All the flight current of a four-rotor drone passes through a small closed box, which holds one bar for each pole. The bar splits one main cable into four rotor leads.

Positions run along the bar from its middle:

- Main cable: an M10 lug, 24 mm wide, at 0, from below.
- Rotor leads: M6 lugs, 13 mm wide, at ±26 and ±52 mm, from above, under collars in the box's lid.
- Support: two insulators with M6 threads at ±78 mm.
- Current: 330 A steady, 820 A for a few seconds, at 66.6 V.
- The box is 184 mm long inside, and the other pole's bar lies 80 mm away, centre to centre.
- It vibrates, and damp air gets in.
- 40 bars a year.

Feeding the bar at its middle sends only half the current each way: 165 A steady and 410 A at the peak.

Copper flat of 25 × 6 mm leaves (25 - 6.6) × 6 = 110 mm² beside an M6 hole, so it runs at 1.5 A/mm², or 3.7 for seconds. From the middle to the last lead the bar's resistance is about 6 µΩ, which makes 0.16 W. Heat is no concern.

The 25 mm width also gives the 24 mm main lug a full seat. At 180 mm long, the bar reaches past both insulators and still fits the box.

It is sawn from flat stock, drilled in a jig (one 10.5 mm hole and six of 6.6) and tumbled. Powder coating then insulates it against damp. The contact faces under the lugs stay bare, and so do the seats of bolt heads, nuts and insulators: a coat there would creep under the clamping force and let the joints work loose. Lugs, bolts and nuts stand bare above the coat, so a dropped tool can still bridge the two bars: unplug both battery packs before the box's lid comes off, as either one alone keeps the bars live.

CAD program (CadQuery, mm):

```python
"""Busbar."""

import cadquery as cq

BUSBAR_L = 180
BUSBAR_T = 6
INSULATOR_X = 78
SIDES = (-1, 1)

BUSBAR_W, BUSBAR_STUDS = 25, (-52, -26, 26, 52)
BUSBAR_SCREWS = [(i * INSULATOR_X, 0) for i in SIDES]
BRANCH_BOLTS, MAIN_BOLT = [(x, 0) for x in BUSBAR_STUDS], [(0, 0)]


def make_busbar():
    return (
        cq.Workplane("XY")
        .box(BUSBAR_L, BUSBAR_W, BUSBAR_T, centered=(True, True, False))
        .faces(">Z")
        .workplane()
        .pushPoints(BUSBAR_SCREWS + BRANCH_BOLTS)
        .hole(6.6)
        .pushPoints(MAIN_BOLT)
        .hole(10.5)
    )


result = make_busbar()
```
